- Middle housing of a 32 kg servo motor. It holds the stator, joins two end brackets and sheds about 160 W of winding heat to still air.
- Datum: front joint face z = 0, shaft axis, Y up; angles from horizontal. Rear joint face at z = 176.
- Stator: steel, 156.25 ±0.06 across, 115 long, front end at z = 49. A notch at the top, 6.2 wide and down to radius 73.5, clocks it. Peak torque 55 N m; housing up to 110 °C.
- Each bracket: spigot 156.96 across and 11 long, its last 3 mm tapered, with an O-ring; four M8 screws on a 172 circle at 58°, 148°, 238° and 328°, entering up to 18.5 mm; a 3 mm dowel 82.5 above the axis.
- On top: a 100 × 32 label and two M8 eyebolts that lift the motor.
- Keep within 110 mm of the axis sideways.
- 3,000 a year.

Heat and a constant cross-section point to a 6063-T6 extrusion. Fins 2.5 mm thick at 7 mm pitch run its full length without draft, and the four screw bosses come with the section.

The stator's bore is 156.00 mm, a 0.25 mm shrink fit. Aluminium outgrows steel by 0.018 mm in 10 K, so 0.09 mm is left at 110 °C. The smallest stator, in a bore 0.02 mm over size, keeps only about 0.01 mm; the 6 mm clocking pin can then take the peak torque alone, at about 700 N or 25 MPa in shear. The bore stops at z = 49, where the 153 mm front bore leaves a 1.5 mm shoulder for the stator. A 6 mm pin hole through the top wall takes the clocking pin, under the label.

The shrink fit distorts the ends, so the 157 mm spigot seats are bored last. The front seat is 12 deep. The rear one is 9, ending 3 mm short of the stator; the spigot's taper clears the smaller bore beyond.

The brackets' M8 threads are 21 deep. The eyebolt holes are blind, with 1.1 mm of metal left, so coolant has no way in.

The model, in build123d:

```python
"""Frame. Sizes that end in _AT are measured from the motor's mounting face, 24 mm in front of z = 0."""

from functools import cache
from math import cos, hypot, radians, sin, tan
from build123d import *

FLANGE = 180
AXIS_H = FLANGE / 2
TIE_PCD = 172
TIE_ANGLE = 58
FRAME_AT, FRAME_L, TUBE_D = 24, 176, 167
LAND_W, GROOVE_W, RAIL_W, GROOVE_DEPTH = 46, 6, 14.5, 9
RAIL_EDGE = LAND_W / 2 + GROOVE_W + RAIL_W
BOSS_D = 22
VALLEY_R = 8
FIN_T, FIN_PITCH, FIN_COUNT = 2.5, 7, 11
SHORT_FIN_TIPS, UPRIGHT_FIN, UPRIGHT_FIN_TIPS = (88.5, 82), 49, (83, 73)
EYE_OFFSET = 36
EYE_PITCH = 80
RAW_BORE, BORE_D = 153, 156
SEAT_D, SEAT_L, REAR_SEAT_L = 157, 12, 9  # the shrink fit draws the frame oval, so the brackets' seats are bored after it, true to the stator's bore
DOWEL_L = 8
DOWEL_R = 82.5
DOWEL_HOLE = 3.3
PIN_D, PIN_L, PIN_AT = 6, 16, 123  # under the nameplate; the stator's notch rides on it into the heated frame
PIN_HOLE = PIN_D - 0.03  # still grips the pin at 200 C
TIE_THREAD = 21
EYE_THREAD = 15
STACK_AT = 73
PITCH = {3: 0.5, 4: 0.7, 5: 0.8, 6: 1, 8: 1.25, 20: 1.5}
TAP_DRILL = {3: 2.5, 4: 3.3, 5: 4.2, 6: 5, 8: 6.8, 20: 18.5}


def polar(r, angle):
    return r * cos(radians(angle)), r * sin(radians(angle))


def circle_of(pcd, count, start=0):
    return [polar(pcd / 2, start + 360 * k / count) for k in range(count)]


def corners(x, y):
    return [(x / 2, y / 2), (-x / 2, y / 2), (-x / 2, -y / 2), (x / 2, -y / 2)]


def chamfered(points):
    """Corners (r, z), or (r, z, chamfer), as a plain list of points."""
    out = []
    for before, (r, z, *c), after in zip([points[-1], *points], points, [*points[1:], points[0]]):
        for other in (before, after) if c else ():
            k = c[0] / hypot(other[0] - r, other[1] - z)
            out.append((r + (other[0] - r) * k, z + (other[1] - z) * k))
        if not c:
            out.append((r, z))
    return out


def section(points):
    """The half section of a round piece."""
    with BuildSketch(Plane.XZ) as s:
        Polygon(*chamfered(points), align=None)
    return s.sketch


def drill_depth(size, thread):
    return thread + 2 * PITCH[size]


def drilled(d, depth, mouth=None):
    """A blind hole below z = 0 that ends in the drill's point; mouth: (diameter, depth) of its thread."""
    top = [(mouth[0] / 2, 0), (mouth[0] / 2, -mouth[1]), (d / 2, -mouth[1])] if mouth else [(d / 2, 0)]
    with BuildPart() as p:
        revolve(section([(0, 0), *top, (d / 2, -depth), (0, -depth - d / 2 / tan(radians(59)))]), Axis.Z)
    return p.part


def tapped(size, thread):
    return drilled(TAP_DRILL[size], drill_depth(size, thread), (size, thread))


def hollow_corners(sketch):
    """The corners of an outline that point inward."""
    rim = sketch.faces()[0].outer_wire()
    edges = rim.order_edges()
    sense = sum((e @ 0).cross(e @ 0.5).Z + (e @ 0.5).cross(e @ 1).Z for e in edges)
    spots = [a @ 1 for a, b in zip(edges, [*edges[1:], edges[0]]) if (a % 1).cross(b % 0).Z * sense / abs(sense) < -0.05]
    return [v for v in sketch.vertices() if any((Vector(v) - spot).length < 0.001 for spot in spots)]


TIES = circle_of(TIE_PCD, 4, TIE_ANGLE)
EYES = [(-EYE_OFFSET, FRAME_L / 2 - EYE_PITCH / 2), (EYE_OFFSET, FRAME_L / 2 + EYE_PITCH / 2)]
DOWEL_DEPTH = DOWEL_L / 2 + 1.5


def body_outline(groove_depth):
    """Tube, screw bosses, and the land between its two rails, above and below."""
    with BuildSketch() as s:
        Circle(TUBE_D / 2)
        with PolarLocations(TIE_PCD / 2, 4, TIE_ANGLE):
            Circle(BOSS_D / 2)
        fillet(hollow_corners(s), VALLEY_R)
        Rectangle(2 * RAIL_EDGE, FLANGE)
        with Locations(*corners(LAND_W + GROOVE_W, FLANGE)):
            RectangleRounded(GROOVE_W, 2 * groove_depth, 2, mode=Mode.SUBTRACT)
        fillet([v for v in s.vertices() if abs(v.Y) > AXIS_H - 0.01], 1.5)
    return s.sketch


@cache
def frame_outline():
    first = -(FIN_COUNT - 1) / 2 * FIN_PITCH
    fins = [(first + k * FIN_PITCH, AXIS_H) for k in range(FIN_COUNT)]
    fins += [(first - (k + 1) * FIN_PITCH, tip) for k, tip in enumerate(SHORT_FIN_TIPS)]
    body = body_outline(GROOVE_DEPTH)
    with BuildSketch() as s:
        add(body)
        for side in (1, -1):
            for height, tip in fins:
                with Locations((-side * tip / 2, side * height)):
                    SlotOverall(tip, FIN_T)
            for k, tip in enumerate(UPRIGHT_FIN_TIPS):
                with Locations((-side * (UPRIGHT_FIN + k * FIN_PITCH), side * tip / 2)):
                    SlotOverall(tip, FIN_T, rotation=90)
        fillet([v for v in hollow_corners(s) if abs(hypot(v.X, v.Y) - TUBE_D / 2) < 0.01], 1)
    return s.sketch


def frame_mouth(d, end, way):
    """The lead-in from an end face of the frame into a bore."""
    return [(d / 2 + 0.8, end), (d / 2, end + way * 1.5)]


STATOR_SHOULDER = [(RAW_BORE / 2, STACK_AT - FRAME_AT), (BORE_D / 2, STACK_AT - FRAME_AT)]
FRAME_BORE = [*frame_mouth(SEAT_D, 0, 1), (SEAT_D / 2, SEAT_L), (RAW_BORE / 2, SEAT_L), *STATOR_SHOULDER,
              (BORE_D / 2, FRAME_L - REAR_SEAT_L), (SEAT_D / 2, FRAME_L - REAR_SEAT_L), *frame_mouth(SEAT_D, FRAME_L, -1)[::-1]]

outline, tie, eye, dowel = frame_outline(), tapped(8, TIE_THREAD), tapped(8, EYE_THREAD), drilled(DOWEL_HOLE, DOWEL_DEPTH)
with BuildPart() as p:
    extrude(outline, FRAME_L)
    revolve(section([(0, 0), *FRAME_BORE, (0, FRAME_L)]), Axis.Z, mode=Mode.SUBTRACT)
    for z, turn in ((0, 180), (FRAME_L, 0)):
        with Locations(*[Location((x, y, z), (turn, 0, 0)) for x, y in TIES]):
            add(tie, mode=Mode.SUBTRACT)
        with Locations(Location((0, DOWEL_R, z), (turn, 0, 0))):
            add(dowel, mode=Mode.SUBTRACT)
    with Locations(*[Location((x, AXIS_H, z), (-90, 0, 0)) for x, z in EYES]):
        add(eye, mode=Mode.SUBTRACT)
    with Locations(Location((0, AXIS_H, PIN_AT - FRAME_AT), (-90, 0, 0))):
        Hole(PIN_HOLE / 2, PIN_L)

result = p.part
```
